This tube is the dry middle body of a hovering underwater vehicle and keeps batteries and electronics dry at 100 m in the sea (1.0 MPa outside); 12 are needed a year. Measured inward from each end, with the ends 745 mm apart, a cap bears on the end face with a 196 mm flange, enters with a 191.85 mm land to 33.5 mm and a 189.93 mm spigot to 56 mm, has 3.53 mm O-rings in 184.4 mm grooves at 38.5 to 43.3 and 47 to 51.8 mm, and takes eight countersunk M5 screws at 30 mm, 45° apart from 22.5°. These screws also join the tube electrically to the cap, which carries a zinc anode. A rack on 188 mm discs slides inside; outside, flush with 200 mm fairings, two lifting bands 20 mm wide close with their rubber on a 196 mm diameter, 135 and 405 mm from the bow end, and share 560 N.

Outside pressure and two sliding seals at each end set this part. It is turned from heavy 6061-T6 tube, anodised, and painted outside.

- **Wall:** a 189 mm bore passes the rack with 0.5 mm a side and leaves 5.5 mm. A plain long tube of that wall collapses at about 3.5 MPa.
- **Band seats:** two turned grooves, 21 mm wide and 2 mm deep, hold the bands lengthwise. The 3.5 mm left there sees 1.0 x 98 / 3.5 = 28 MPa.
- **Seal bores:** 190 H8, to 60 mm from each end.
- **Relief:** the first 34 mm are bored to 192. An O-ring stands 191.5 mm across in its groove, so it passes the screw holes untouched, and 20° lead-ins then squeeze it.
- **Screw holes:** they lie outboard of both seals, so they need no sealing. Their countersinks take the heads 0.2 mm below the surface, and are masked from anodising and paint, so that bare metal under the heads joins the tube to the caps' anodes.

CAD program (OpenSCAD, mm):

```openscad
// Pressure tube, along z from its bow end at z = 0. The seams and BAND_X are measured from the vehicle's bow.

$fn = 96;
TUBE_FN = 360;
eps = 0.01;

HULL_R = 100;
BOW_SEAM = 380;
STERN_SEAM = 1125;
TUBE_L = STERN_SEAM - BOW_SEAM;
TUBE_ID = 189;
SEAL_BORE = 190;  // H8
SEAL_BORE_L = 60;
RELIEF_BORE = 192;  // the O-rings pass the screw holes untouched
RELIEF_L = 34;
LEAD_IN = [1, 2.8];  // 20 degrees, for the O-rings
HULL_SCREW_IN = 30;
HULL_SCREW_ANGLES = [for (k = [0:7]) 22.5 + 45 * k];
HULL_SINK_D = 11.6;
BAND_X = [515, 785];
BAND_SEAT_R = 98;  // turned grooves, whose shoulders hold the bands lengthwise
BAND_SEAT_W = 21;
CLEAR_M5 = 5.5;

BAND_SEATS = [for (x = BAND_X) x - BOW_SEAM - BAND_SEAT_W / 2];

relief = RELIEF_BORE / 2;
bore = SEAL_BORE / 2;
step = (SEAL_BORE - TUBE_ID) / 2;
end = [
    [HULL_R, 0.4],
    [HULL_R - 0.4, 0],
    [relief + LEAD_IN[0], 0],
    [relief, LEAD_IN[1]],
    [relief, RELIEF_L],
    [bore, RELIEF_L + LEAD_IN[1]],
    [bore, SEAL_BORE_L],
    [TUBE_ID / 2, SEAL_BORE_L + step]
];

// A place on a cylinder about z that looks outward.
module radial(r, angle, z) {
    rotate([0, 0, angle])
        translate([r, 0, z])
            rotate([0, 90, 0])
                children();
}

module drilled(d, depth) {
    translate([0, 0, -depth])
        cylinder(h = depth + eps, d = d);
}

module countersink(d) {
    translate([0, 0, -d / 2])
        cylinder(h = d / 2 + eps, r1 = 0, r2 = d / 2 + eps);
}

module band_seat() {
    linear_extrude(BAND_SEAT_W)
        difference() {
            circle(HULL_R + 1, $fn = TUBE_FN);
            circle(BAND_SEAT_R, $fn = TUBE_FN);
        }
}

module tube() {
    difference() {
        rotate_extrude($fn = TUBE_FN)
            polygon(concat(
                end,
                [for (i = [len(end) - 1:-1:0]) [end[i][0], TUBE_L - end[i][1]]]
            ));

        for (z = BAND_SEATS)
            translate([0, 0, z])
                band_seat();

        for (a = HULL_SCREW_ANGLES, z = [HULL_SCREW_IN, TUBE_L - HULL_SCREW_IN])
            radial(HULL_R, a, z) {
                drilled(CLEAR_M5, 8);
                countersink(HULL_SINK_D);
            }
    }
}

tube();
```
